- Holds one microphone at the back of a robot's head, so that it hears the room and not the fan inside the housing.
- Datum: rear face of a 2 mm aluminium panel, at the middle of an 11.2 mm hole. The microphone's lead passes forward through this hole.
- Fixings: M3 nuts in the panel, 14 mm to each side of the hole.
- Microphone: 9.7 mm across, 4.5 mm long, 0.6 g, pushed in from the rear.
- Grille: a perforated steel sheet, inner face 44.2 mm behind the datum on the hole's axis, and sloped 4 degrees to the panel. Five 1.5 mm holes lie within 3 mm of the axis. The housing is open for 38 x 36 mm round them.
- The housing, with the grille, is fitted last, from behind, and comes off for service.
- Indoor air, slightly warm.
- 600 a year.

Fan noise can reach the microphone through the panel or through the air in the housing. A soft tube from panel to grille resists both, so I mould the whole mount in TPE.

The tube is 45 mm long, 0.8 mm more than the distance to the grille on the axis. The grille's slope changes that by 0.4 mm at the rim of the 12.3 mm wide end, so the squeeze runs from 0.4 mm on one side to 1.2 mm on the other. Its end is thus pressed shut against the sheet when the housing goes on, round the five sound holes. The last 4 mm form a thin lip, 1.1 mm at its edge, which gives easily.

The capsule sits just inside that lip, in a 9.5 mm pocket that grips it by 0.2 mm. A step in the bore sets its depth. The bore in front of it, about 8 mm wide, carries the lead.

At the other end, a collar reaches through the panel's hole and lines its edge, so that the lead cannot chafe. A flat foot, 40 x 17 x 2.5 mm, takes the two M3 screws. The tube is cored from both ends and tapers outside for release.

CAD program (build123d, mm):

```python
"""Rear microphone mount."""

from build123d import *

CLEAR = {3: 3.4, 4: 4.5, 5: 5.5, 6: 6.6, 8: 8.4, 10: 10.5}  # clearance holes
BACK_PANEL_T = 2
MIC_D = 9.7
MIC_H = 4.5
MIC_FOOT = 2.5
MIC_LINER = 10.8
MIC_LIP = 4
REAR_MIC_TUBE = 45
REAR_MIC_AT = (60, 173)


def polygon(points, radius=0.0):
    with BuildSketch(mode=Mode.PRIVATE) as outline:
        with BuildLine():
            Polyline(*points, close=True)
        make_face()
        if radius:
            fillet(outline.vertices(), radius)
    return outline.sketch


def turned(points):
    """A solid of revolution about z from points (r, z)."""
    with BuildPart(mode=Mode.PRIVATE) as solid:
        revolve(Plane.XZ * polygon(points), Axis.Z)
    return solid.part


def holes(points, d, z, depth=12.0):
    """Upright holes through a sheet that lies at z."""
    return [Pos(x, y, z - depth / 2) * Solid.make_cylinder(d / 2, depth) for x, y in points]


def rear_mic_screws():
    return [(REAR_MIC_AT[0] + s * 14, REAR_MIC_AT[1]) for s in (-1, 1)]


def mic_seat(tube):
    return tube - MIC_LIP - MIC_H


tubes = [(0, REAR_MIC_TUBE)]
screws = [(x - REAR_MIC_AT[0], 0) for x, _ in rear_mic_screws()]
length = 40

r = MIC_D / 2 - 0.1
with BuildPart() as mount:
    with BuildSketch():
        SlotOverall(length, 17)
    extrude(amount=MIC_FOOT)
    for x, top in tubes:
        seat, lip, low = mic_seat(top), top - MIC_LIP, -BACK_PANEL_T - 0.5
        add(Pos(x, 0) * turned([(0, low), (MIC_LINER / 2 - 0.1, low), (MIC_LINER / 2, 0), (6.9, 0), (6.4, lip), (r + 1.4, top), (0, top)]))
        add(Pos(x, 0) * turned([(0, low), (4.2, low), (3.8, seat), (r, seat), (r, lip), (r + 0.3, top), (0, top)]), mode=Mode.SUBTRACT)
    add(holes(screws, CLEAR[3], 0), mode=Mode.SUBTRACT)

result = mount.part
```
